This piece fixes a plastic end cap to a steel carriage block, carries a wiper in front of the cap, and keeps stop forces out of the plastic.

- The cap is 10 mm thick, with a 6.1 mm hole. Round it, on the outside, is a 9.4 mm recess, 1.07 mm deep.
- The block has a counterbore, 6.1 mm wide and 1.5 deep, then an M4 thread to 8.5 mm depth.
- The wiper's steel plate, 1.21 mm thick, must seat on the piece exactly 0.9 mm outside the cap. It has a 3.4 mm hole for an M3 screw and comes off for service while the cap stays on.
- In a crash, 2,000 N pushes inward along the axis.
- The cap may be squeezed only lightly.
- It is fitted from outside. Number needed: 2,000 a year.

The force has to go from plate to block through steel, so I make a shouldered post, turned from C45 and blackened. Stud, shoulder and the underside of the head are cut in one chucking.

From the plate's seat to the shoulder it measures 0.9 + 10 + 1.5 = 12.4 mm. The 6 mm shank bottoms in the counterbore. Round the 4 mm hole the seat has 15.7 mm², so 2,000 N gives 127 MPa, which C45 carries.

The 9 mm head is 2 thick. Its underside sits 1.1 mm below the cap's face, in a 1.07 recess, so it nips the cap by only 0.03 mm however hard the post is tightened.

The M4 stud is 6 mm long and starts with a 3 mm neck, so that the thread's run-out cannot hold the shoulder off its seat. An M3 thread in the head takes the wiper's screw, and a 1.6 mm slot across it takes a screwdriver.

The part in CadQuery (millimetres):

```python
"""Cap post. Holds the cap, and leads the force of a crash past it into the block. Z = 0 is the head's face, on which the wiper plate seats."""

import cadquery as cq

METRIC = {2.5: (0.45, 2.9, 4.5, 2), 3: (0.5, 3.4, 5.5, 2.5), 4: (0.7, 4.5, 7, 3), 5: (0.8, 5.5, 8.5, 4), 6: (1, 6.6, 10, 5)}
CAP_T = 10
POST_D = 6
POST_SEAT = 1.5
POST_HEAD_D = 9
POST_HEAD_T = 2
POST_SLOT = (1.587, 1.2)
POST_STUD_L = 6
POST_NECK = (3, 1.3)
POST_THREAD = 7.5
WIPER_T = 0.9
POST_L = CAP_T + WIPER_T + POST_SEAT


def core_d(d):
    return round(d - METRIC[d][0], 2)


def drilled_depth(d, thread):
    return thread + 2.5 * METRIC[d][0]


def tapped(body, d, thread):
    return body.faces(">Z").workplane().cboreHole(core_d(d), d, thread, drilled_depth(d, thread))


def shank(body, d, length):
    rod = body.faces("<Z").workplane().circle(d / 2).extrude(length)
    return rod.faces("<Z").edges().chamfer(0.12 * d)


neck_d, neck_l = POST_NECK
slot_w, slot_depth = POST_SLOT
post = (
    cq.Workplane("XY")
    .circle(POST_HEAD_D / 2)
    .extrude(-POST_HEAD_T)
    .faces("<Z")
    .workplane()
    .circle(POST_D / 2)
    .extrude(POST_L - POST_HEAD_T)
    .faces("<Z")
    .workplane()
    .circle(neck_d / 2)
    .extrude(neck_l)
)
post = shank(post, 4, POST_STUD_L - neck_l)
post = tapped(post, 3, POST_THREAD)
post = post.faces(">Z").workplane().rect(POST_HEAD_D, slot_w).cutBlind(-slot_depth)

result = post
```
